This is the top plate of a lifting transport robot, which carries 1,000 kg spread over a rubber mat. Origin: the deck's centre.

It lies on a steel frame plate of 800 × 400, which has two hatches of 292 × 208 at x ±242 and four of 192 × 52 at (±286, ±149). The frame offers M5 threads at x ±170 and ±315, y ±186, and M8 threads for other equipment at x ±270 and ±360, y ±186. Screw heads stand on the frame: sixteen of 14 diameter, 4.4 high, on 54 circles round (±116.3, ±157.9), and two of 13, 6 high, at (0, ±41).

The surrounding cover has a recess of 920 × 480 with ends bowed to about 900 radius; hide the gap inside it. A 10 mm wide pressure strip is glued under the rim.

Also needed: two locating pins, M8 from below, at x ±150, and a contact head of 16 × 54 at (261, -62), with M5 screws 34 below and 38 above it in y. A shelf's four feet, 144 × 24 at (±324, ±208), press with 0.8 kN each. 300 a year.

The frame below carries the load; the deck spreads it, closes the hatches and hides the gap. A flat laser-cut plate of 4.76 mm S235 does this. Over a 208 mm hatch the spread load gives less than 0.75 × 0.0247 × 208² / 4.76² = 35 MPa.

The outline is 904 × 464 with bowed ends, which leaves 8 mm to the recess all round. It overhangs the frame by 32 mm at the sides, enough to glue the pressure strip under. A shelf foot's centre lies 8 mm outside the frame, and bends the plate there by only about 12 MPa.

The plate is thicker than the 4.4 mm screw heads, so 18 mm holes over them let it lie flat. The two heads near the middle get the same holes, and stand 1.2 mm out of them, within the mat's thickness.

Its own M5 screws are countersunk, to lie below the mat's surface. The M8 threads stay usable through 9 mm holes, and a window lets the contact head through.

The rim stands where hands meet it, and the laser leaves its edges sharp. A chamfer of 0.4 mm breaks them, above and below, before the pressure strip is glued on. The strip keeps 9.6 of its 10 mm to stick to.

CAD program (FreeCAD, mm):

```python
"""Deck; the origin is the centre of its underside."""

import math
import FreeCAD as App
import Part
from FreeCAD import Vector

BOW = 900  # radius of the bowed ends
DECK_L = 452
DECK_W = 232
DECK_R = 60
DECK_T = 4.76
EDGE_BREAK = 0.4  # chamfer on the rim's cut edges, which a hand meets
DOCK_AT, DOCK_BOLTS = (261, -62), (-34, 38)  # contacts between deck and shelf; the unequal screw places clock each half
DOCK_HEAD = (16, 54)
DECK_PIN_X = 150
SPINE_Y = 123
BULK_X = 75
BULK_T = 9.53
GUIDE = (63.5, 69.85, 108)  # guide blocks under the frame; a circle of screw heads lies over the middle of each
FRAME_BOLT_Y, DECK_SCREW_X, MODULE_BOLT_X = 186, (170, 315), (270, 360)  # the M8 holes take other top modules
POST_CIRCLE = 54
POST_PORT = 18
GUIDE_X, GUIDE_Y = BULK_X + BULK_T + GUIDE[0] / 2, SPINE_Y + GUIDE[1] / 2
CARRIER_CIRCLE = 82
CLEAR = {3: 3.4, 4: 4.5, 5: 5.5, 6: 6.6, 8: 9, 10: 11, 16: 17.5}
SINK = 2.24  # head of an ISO 10642 screw, in diameters
SIDES = (1, -1)  # left and right, or front and rear


def corners(dx, dy, at=(0, 0)):
    """Four points of a rectangular bolt pattern."""
    return [(at[0] + i * dx / 2, at[1] + j * dy / 2) for i in SIDES for j in SIDES]


def circle_of(d, angles, at=(0, 0)):
    """Points on a bolt circle."""
    return [(at[0] + d / 2 * math.cos(math.radians(a)), at[1] + d / 2 * math.sin(math.radians(a))) for a in angles]


def holes(points, d):
    """Round holes through the deck, as solids to cut."""
    return [Part.makeCylinder(d / 2, DECK_T + 2, Vector(x, y, -1)) for x, y in points]


def countersinks(places, d):
    """Seats for ISO 10642 heads, down from these places, as solids to cut."""
    depth = (SINK - 1) * d / 2
    return [Part.makeCone(d / 2, SINK * d / 2, depth, Vector(x, y, z - depth)) for x, y, z in places]


def bow_turn(half_w, corner, bow=BOW):
    """The angle at which a bowed end meets its corner radius."""
    return math.asin((half_w - corner) / (bow - corner))


def side_end(half_l, half_w, corner, bow=BOW):
    """Where a straight side meets its corner radius."""
    return half_l - bow + (bow - corner) * math.cos(bow_turn(half_w, corner, bow))


def plan(half_l, half_w, corner):
    """The deck's outline: straight sides, bowed ends and round corners."""
    turn, side_x = bow_turn(half_w, corner), side_end(half_l, half_w, corner)
    end_x, end_y = half_l - BOW + BOW * math.cos(turn), BOW * math.sin(turn)
    middle = (turn + math.pi / 2) / 2
    mid_x, mid_y = side_x + corner * math.cos(middle), half_w - corner + corner * math.sin(middle)
    edges = []
    for s in SIDES:
        side_start, side_stop = Vector(-s * side_x, -s * half_w, 0), Vector(s * side_x, -s * half_w, 0)
        bow_start, bow_stop = Vector(s * end_x, -s * end_y, 0), Vector(s * end_x, s * end_y, 0)
        next_side = Vector(s * side_x, s * half_w, 0)
        edges += [
            Part.LineSegment(side_start, side_stop).toShape(),
            Part.Arc(side_stop, Vector(s * mid_x, -s * mid_y, 0), bow_start).toShape(),
            Part.Arc(bow_start, Vector(s * half_l, 0, 0), bow_stop).toShape(),
            Part.Arc(bow_stop, Vector(s * mid_x, s * mid_y, 0), next_side).toShape(),
        ]
    return Part.Face(Part.Wire(edges))


GUIDE_AT = corners(2 * GUIDE_X, 2 * GUIDE_Y)
DECK_SCREW_AT = [p for x in DECK_SCREW_X for p in corners(2 * x, 2 * FRAME_BOLT_Y)]
MODULE_BOLT_AT = [p for x in MODULE_BOLT_X for p in corners(2 * x, 2 * FRAME_BOLT_Y)]
DECK_PIN_AT = [(s * DECK_PIN_X, 0) for s in SIDES]
SQUARE = (45, 135, 225, 315)
CARRIER_SCREW_AT = circle_of(CARRIER_CIRCLE, (90, 270))
DOCK_SCREW_AT = [(DOCK_AT[0], DOCK_AT[1] + y) for y in DOCK_BOLTS]
POST_SCREW_AT = [p for centre in GUIDE_AT for p in circle_of(POST_CIRCLE, SQUARE, centre)]

deck = plan(DECK_L, DECK_W, DECK_R).extrude(Vector(0, 0, DECK_T))
rim = [e for e in deck.Edges if abs(e.CenterOfMass.z - DECK_T / 2) > 1]  # below and above
deck = deck.makeChamfer(EDGE_BREAK, rim)

dock_l, dock_w = DOCK_HEAD[0] + 0.6, DOCK_HEAD[1] + 0.6
dock = Part.makeBox(dock_l, dock_w, DECK_T, Vector(DOCK_AT[0] - dock_l / 2, DOCK_AT[1] - dock_w / 2, 0))
dock = dock.makeFillet(2, [e for e in dock.Edges if abs(e.CenterOfMass.z - DECK_T / 2) < 0.01])

deck = deck.cut(
    holes(DECK_SCREW_AT + DOCK_SCREW_AT, CLEAR[5])
    + holes(MODULE_BOLT_AT + DECK_PIN_AT, CLEAR[8])
    + holes(POST_SCREW_AT + CARRIER_SCREW_AT, POST_PORT)
    + [dock]
)
deck = deck.cut(countersinks([(*p, DECK_T) for p in DECK_SCREW_AT + DOCK_SCREW_AT], 5))

result = deck
Part.show(result)
```
